At a welding robot's elbow a belt runs in a cast housing that is open at the back. This part closes it once the belt has been tensioned. Datum: the forearm's axis; x sideways, y up.

- Housing rim: round the axis with 82 mm radius, narrowing to 52 mm radius at y = −96. M6 threads at (±50, 50) and (±65, −27).
- A motor plate, 104 mm wide, fills the lower part; when slid fully up, its top is at y = −63.
- A 22 mm torch plug and the wrist's cables pass along the axis.
- A shelf with a wire feeder joins the rear face at y = −56, over a width of 72 mm. It exerts up to 20 N m.
- The feeder's cables leave the housing at about y = −190, rise to the axis at x = 70 to 145, and suffer from spatter thrown from the front.
- 50 a year.

Cover, bracket and spatter shield can be one flat piece, so I cut it by laser from 6 mm S235, to which the shelf can be welded.

The outline follows the housing's rim, 2 mm inside it. It ends at y = −62.5, half a millimetre above the motor plate at its highest, so the belt can be retensioned with the cover on. With the motor plate in the middle of its slide, that leaves a slot of 2.5 mm between the two, and of 4.5 mm at its lowest, through which grit would reach the belt. So the fitter fills the slot with silicone after each tensioning, with a thin nozzle from both sides under the shelf, and cuts it free before the next. The silicone is a neutral-curing one, as the acid of the common kind attacks the motor plate's zinc. Four 6.6 mm holes take the M6 screws.

On the cables' side a wing reaches out to x = 230 and down to y = −95. It begins at x = 60, clear of the motor plate's 52 mm half-width, and screens the upper half of the feeder's cables from the front. Their lower half, from about y = −87 down to −190, stays open to spatter: a wing down to there would run into the cables, which leave the housing in the plate's own plane. So I ask the cables' designer for a sleeve of silicone-coated glass fibre on each of them, over the 300 mm next to the housing; it ends behind the wing, and must be on before the robot welds.

The opening on the axis is 50 mm, so that a grommet fits and still passes the plug. The shelf bends the plate over a width of 72 mm: 20,000 / (72 × 6² / 6) = 46 MPa, far below the 235 MPa at which the steel yields. The edges are filed, as cables lie near them.

The part in CadQuery (millimetres):

```python
"""Elbow plate."""

import math
import cadquery as cq

CLEAR = {3: 3.4, 4: 4.5, 5: 5.5, 6: 6.6, 8: 9, 10: 11, 12: 13.5, 16: 18, 20: 22}  # ISO 273, medium
FILED_BREAK = 0.3

CABLE_HOLE = 50

ELBOW_RISE = 310
J4_MOTOR_Z = ELBOW_RISE - 96
ELBOW_PLATE_T = 6
HEAD = [(0, ELBOW_RISE, 82), (0, J4_MOTOR_Z, 52)]
ELBOW_SCREWS = [(-50, ELBOW_RISE + 50), (50, ELBOW_RISE + 50), (-65, ELBOW_RISE - 27), (65, ELBOW_RISE - 27)]
J4_PLATE = (104, 62)
J4_PLATE_SLIDE = 2
ELBOW_PLATE_LOW = J4_MOTOR_Z + J4_PLATE[1] / 2 + J4_PLATE_SLIDE + 0.5  # the slot below is filled with silicone after each tensioning
WING = [(60, ELBOW_PLATE_LOW), (60, 215), (230, 235), (225, 275), (185, 300), (60, 322)]  # keeps spatter off the upper half of the feeder's cables; the lower half needs sleeves


def make_elbow_plate():
    """Shuts the belt's room once the belt is laid and tensioned. Its origin is on the forearm's axis, in the rear face."""
    # The head: an arc and its two tangents, cut off level at the bottom
    (_, z0, r0), (_, z1, r1) = HEAD
    radius = r0 - 2
    slope = math.asin((r0 - r1) / (z0 - z1))
    touch_x, touch_y = radius * math.cos(slope), -radius * math.sin(slope)
    low = ELBOW_PLATE_LOW - ELBOW_RISE
    low_x = (radius + low * math.sin(slope)) / math.cos(slope)
    head = (
        cq.Workplane("XY")
        .moveTo(-low_x, low)
        .lineTo(-touch_x, touch_y)
        .threePointArc((0, radius), (touch_x, touch_y))
        .lineTo(low_x, low)
        .close()
        .extrude(ELBOW_PLATE_T)
    )
    wing = (
        cq.Workplane("XY")
        .polyline([(x, z - ELBOW_RISE) for x, z in WING])
        .close()
        .extrude(ELBOW_PLATE_T)
    )
    cable_hole = cq.Workplane("XY").circle(CABLE_HOLE / 2).extrude(ELBOW_PLATE_T)
    screw_holes = (
        cq.Workplane("XY")
        .pushPoints([(x, z - ELBOW_RISE) for x, z in ELBOW_SCREWS])
        .circle(CLEAR[6] / 2)
        .extrude(ELBOW_PLATE_T)
    )

    # The outline and the cable hole are broken on both faces, the screw holes are not
    plate = head.union(wing).cut(cable_hole)
    return plate.faces("|Z").edges().chamfer(FILED_BREAK).cut(screw_holes)


result = make_elbow_plate()
```
